Two of these, alike, enclose a drone's slide-in battery and give it a carrying handle: thirteen stacked pouch cells, each 7.7 × 92 × 190 mm and 320 g, at 9 mm pitch, and a 92 × 114 × 1.6 mm board across their front. Measured along the pack's axis from the mouth of its 44 × 14 mm socket, the board lies at 10.8 to 12.4 mm, the cells at 17.4 to 207.4 mm, and the aircraft's tail at 212.4 mm, where a lever swings across just behind the pack, 53 mm below the axis, to keep it in. The bay guides the pack between ribs 99.6 mm apart and carries it on rails 122.2 mm apart, 45 mm either side of the middle; the case must resist flame, let gas out and stand rain, and 16,000 halves are needed a year.

I split the pack down its middle plane, so each half is an open tray that moulds in flame-retardant PC-ABS with 2 mm walls. One long wall has a 3 mm tongue and the other a matching rebate. Turned over, the same half closes on itself, so one mould serves both sides.

The pack is 99 mm wide, which leaves 0.3 mm to each guide rib, and its nose is bevelled 8 × 3.5 mm to find the bay. A slide forms the socket's opening. Two ribs inside each half hold the board's edge in a groove 1.9 mm wide at its root. The side walls stand 1.5 mm off the cells, room for a bead of elastic adhesive.

A low ridge on the tail meets the lever with about 0.4 mm of play. There is one on each side of the axis, since the halves are alike. A 5 mm hole in the flank takes a venting membrane, which evens out slow changes of pressure. It can't pass the gas of a failing cell: at 20 Ah that is some 20 to 40 litres within seconds, and the case would burst. So each half has a second hole, 20 mm across, on the axis and 75 mm behind the socket's mouth, closed from inside by a foil that tears at about 0.1 bar. From there both halves blow against the aircraft's flanks, 14 mm away, and the gas leaves by windows that begin 26 mm from the holes' edges; level with the first hole, one of them would blow at a rear arm's leads. The bay's foam pads, which press on the pack's flanks, reach to 3 mm below the axis and would catch in the hole as the pack slides past. I ask the frame's designer to set them 10 mm lower, which clears it by 3 mm. The adhesive must let the gas get there: its two beads on each flank, 36 to 56 and 168 to 188 mm behind the mouth, would dam what comes from the cells' ends if they ran from one long wall to the other. Each bead must therefore stop 40 mm short of the long wall nearer the 5 mm hole; as the second half is turned over, every cell still has a hold on at least one side. The model doesn't show the foil or the beads. The handle is hollow and moulded on; its 16 mm of finger room is tight for thick gloves.

The model, in build123d:

```python
"""Half of a battery case. x runs aft along the pack's axis, and its zero lies 64.4 mm behind the socket's mouth; z runs outward from the middle plane."""

import math
from build123d import *

DRAFT = 0.7
GLUE = 0.15
TAIL_S = 148
BOARD_T = 1.6
PLUG = (44, 14)
PACK_SS, PACK_HALF, PACK_HIGH, PACK_WALL = (-64.4, TAIL_S), 49.5, 123, 2
PACK_BOARD_S = -52
PACK_LEAD = (8, 3.5)
PACK_LAP = 3
PACK_VENT = (-44, 28, 5)
PACK_BURST = (10.6, 0, 20)  # lets out a failing cell's gas; a foil closes it from inside
LOCK_RIB = 53
HANDLE = (24, 84, 10)
Z = Vector(0, 0, 1)


def sin(degrees):
    return math.sin(math.radians(degrees))


def tan(degrees):
    return math.tan(math.radians(degrees))


def outline(corners, radius=0):
    """A face through corners (x, y), rounded by radius; a corner (x, y, r) has its own."""
    spots, edges, ends = [Vector(*c[:2]) for c in corners], [], []
    for k, here in enumerate(spots):
        r = corners[k][2] if len(corners[k]) > 2 else radius
        a, b = (spots[k - 1] - here).normalized(), (spots[(k + 1) % len(spots)] - here).normalized()
        half = a.get_angle(b) / 2
        ends.append((here + a * (r / tan(half)), here + b * (r / tan(half))))
        if r:
            edges.append(Edge.make_three_point_arc(ends[k][0], here + (a + b).normalized() * (r / sin(half) - r), ends[k][1]))
    edges += [Edge.make_line(ends[k - 1][1], ends[k][0]) for k in range(len(spots)) if (ends[k - 1][1] - ends[k][0]).length > 1e-6]
    return Face(Wire.combine(edges)[0])


def oblong(x0, x1, y0, y1, radius=0):
    return outline([(x0, y0), (x1, y0), (x1, y1), (x0, y1)], radius)


def centred(width, height, radius=0, at=(0, 0)):
    return oblong(at[0] - width / 2, at[0] + width / 2, at[1] - height / 2, at[1] + height / 2, radius)


def pad(face, start, end, draft=0, on=Plane.XY):
    """A sketch extruded from one height over a plane to another, narrowing by the draft as it goes."""
    face = on.offset(start) * face
    rise = on.z_dir * (end - start)
    if not draft:
        return Solid.extrude(face, rise)
    return Solid.extrude_taper(face if face.normal_at().dot(rise) > 0 else -face, rise, draft)


def coved(solid, radius, toward):
    """Rounds the edges at one end of a solid. Cut as a hollow, it leaves a fillet between floor and walls."""
    return solid.fillet(radius, solid.faces().sort_by(Axis((0, 0, 0), toward))[-1].edges())


def block(x0, x1, y0, y1, z0, z1):
    return Solid.make_box(abs(x1 - x0), abs(y1 - y0), abs(z1 - z0), Plane((min(x0, x1), min(y0, y1), min(z0, z1))))


def peg(at, along, d, length, draft=0):
    """A round boss or pin, d across at its foot."""
    foot = Plane(at, z_dir=along)
    return Solid.make_cone(d / 2, d / 2 - length * tan(draft), length, foot) if draft else Solid.make_cylinder(d / 2, length, foot)


def beyond(at, along, size=1200):
    """All that lies past a plane."""
    return pad(centred(size, size), 0, size, on=Plane(at, z_dir=along))


def listed(solids):
    return [s for item in solids for s in (listed(item) if isinstance(item, (list, tuple)) else item.solids())]


def join(*solids):
    add(listed(solids))


def cut(*solids):
    add(listed(solids), mode=Mode.SUBTRACT)


def pack_skin(inset=0):
    """Half of the battery's case with its handle, from the middle plane to its side."""
    reach, high, half = HANDLE
    face = oblong(PACK_SS[0] - 0.6 + inset, PACK_SS[1] - inset, inset - PACK_HIGH / 2, PACK_HIGH / 2 - inset, 4 - inset)
    lead = Vector(-PACK_LEAD[1], 0, PACK_LEAD[0]).normalized()
    shell = pad(face, -inset / 2, PACK_HALF - inset, DRAFT).cut(beyond(Vector(PACK_SS[0] + PACK_LEAD[0], 0, PACK_HALF) - lead * inset, lead, 300))
    loop = [(TAIL_S - 4, inset - high / 2), (TAIL_S + reach - inset, inset + 8 - high / 2, 7 - inset), (TAIL_S + reach - inset, high / 2 - 8 - inset, 7 - inset), (TAIL_S - 4, high / 2 - inset),
            (TAIL_S - 4, high / 2 - 9 + inset), (TAIL_S + reach - 8 + inset, high / 2 - 15 + inset, 2), (TAIL_S + reach - 8 + inset, 15 - inset - high / 2, 2), (TAIL_S - 4, 9 - inset - high / 2)]
    handle = pad(outline(loop), -inset / 2, half - inset, DRAFT)
    if inset == PACK_WALL:  # floor and walls meet in fillets
        shell, handle = shell.fillet(PACK_WALL / 2, [e for e in shell.edges() if e.bounding_box().min.Z > half]), coved(handle, PACK_WALL / 2, Z)
    return shell.fuse(handle)


def plug_opening():
    """The socket is sealed in here, between the two halves."""
    return pad(centred(8, PLUG[1] + 0.7, 1, (PACK_SS[0], 0)), -1, PLUG[0] / 2 + GLUE, DRAFT)


def pack_lap(k):
    """The tongue along one long wall (k = 1), and the rebate along the other that takes the second half's tongue."""
    inner, play = PACK_HIGH / 2 - PACK_WALL, 0.1 * (k < 0)
    return block(PACK_SS[0] + 6 - play, TAIL_S - 7 + play, k * (inner - 5 * play), k * (inner + PACK_WALL / 2 - 0.1 + play), 0, -k * (PACK_LAP + play))


with BuildPart() as case:
    join(pack_skin())
    join([pad(outline([(TAIL_S - 1, y - 4), (TAIL_S + 0.6, y - 1.5), (TAIL_S + 0.6, y + 1.5), (TAIL_S - 1, y + 4)]), 0, 30, DRAFT) for y in (LOCK_RIB, -LOCK_RIB)])  # the lever turns over one of them
    cut(pack_skin(PACK_WALL))
    # A groove between two ribs takes the edge of the board.
    join([pad(centred(1.4, PACK_HIGH - 4, at=(PACK_BOARD_S + s, 0)), PACK_HALF - 1, PACK_HALF - 6, DRAFT) for s in (0.85, -BOARD_T - 0.85)])
    join(pack_lap(1))
    # The cells' adhesive must stop 40 short of the long wall at +y, so that gas gets to the burst opening.
    cut(plug_opening(), pack_lap(-1), [peg((*at, PACK_HALF), -Z, d, PACK_WALL + 0.5) for *at, d in (PACK_VENT, PACK_BURST)])

result = case.part
```
